This is the pivot of a swinging mower blade, which the owner undoes with a 3 mm hex key. The blade is 0.61 mm thick with a 6.3 mm hole, and it must turn freely however hard the pivot is tightened. Above it is a flat seat with an M4 thread in a blind hole 8 mm deep. The rim of the guard passes 6 mm below the blade's underside, and the part must stay well above that, clear of stones. At 3,000 rpm the blade pulls sideways with 19 N. It lives in wet grass. Three per mower make 150,000 a year.

A shoulder takes the tightening, so the blade never gets clamped. It is 6 mm in diameter and 1.2 long, which leaves the blade 0.15 mm a side and 0.6 mm in height.

At 150,000 a year the part is headed cold from stainless wire, socket included, and the M4 thread is rolled. Hardly any metal is wasted.

The head is 11 mm wide, so it overlaps the blade's hole by more than 2 mm all round. It is 2.6 mm high with a rounded edge, and stays 3.4 mm above the guard's rim.

Under the shoulder the thread is relieved to 3.1 mm, so the shoulder seats flat. There the blade's 19 N, on a lever of 0.9 mm, gives about 6 MPa of bending. The thread ends 7 mm past the shoulder, 1 mm short of the hole's bottom. A swinging blade can work a plain screw loose and fly off, so the thread carries a pre-applied nylon locking patch. It holds by friction, and the owner can still undo the screw with the 3 mm key. The patch grips less each time the screw is undone, so every new set of blades comes with new screws.

CAD program (build123d, mm):

```python
"""Blade screw, drawn head up; in the mower it hangs head down. z = 0 is the head's face under the blade, level with the blade's underside."""

from build123d import *

SHOULDER = 1.2


def profile(points, rounds=()):
    """A sketch to revolve about Z, from (radius, height); rounds: (corner, radius)."""
    face = Face(Wire.make_polygon([(r, 0, z) for r, z in points]))
    for k, radius in rounds:
        face = face.fillet_2d(radius, [face.vertices().sort_by_distance((points[k][0], 0, points[k][1]))[0]])
    return face


# The thread carries a pre-applied nylon locking patch, which isn't drawn
with BuildPart() as part:
    revolve(profile([(0, 2.6), (5.5, 2.6), (5.5, 0), (3, 0), (3, -SHOULDER), (1.55, -SHOULDER), (1.55, -SHOULDER - 0.8), (2, -SHOULDER - 0.9), (2, -8.2), (0, -8.2)], [(1, 1.2)]), Axis.Z)
    with BuildSketch(Plane.XY.offset(2.6)):
        RegularPolygon(1.5, 6, major_radius=False)
    extrude(amount=-2, mode=Mode.SUBTRACT)

result = part.part
```
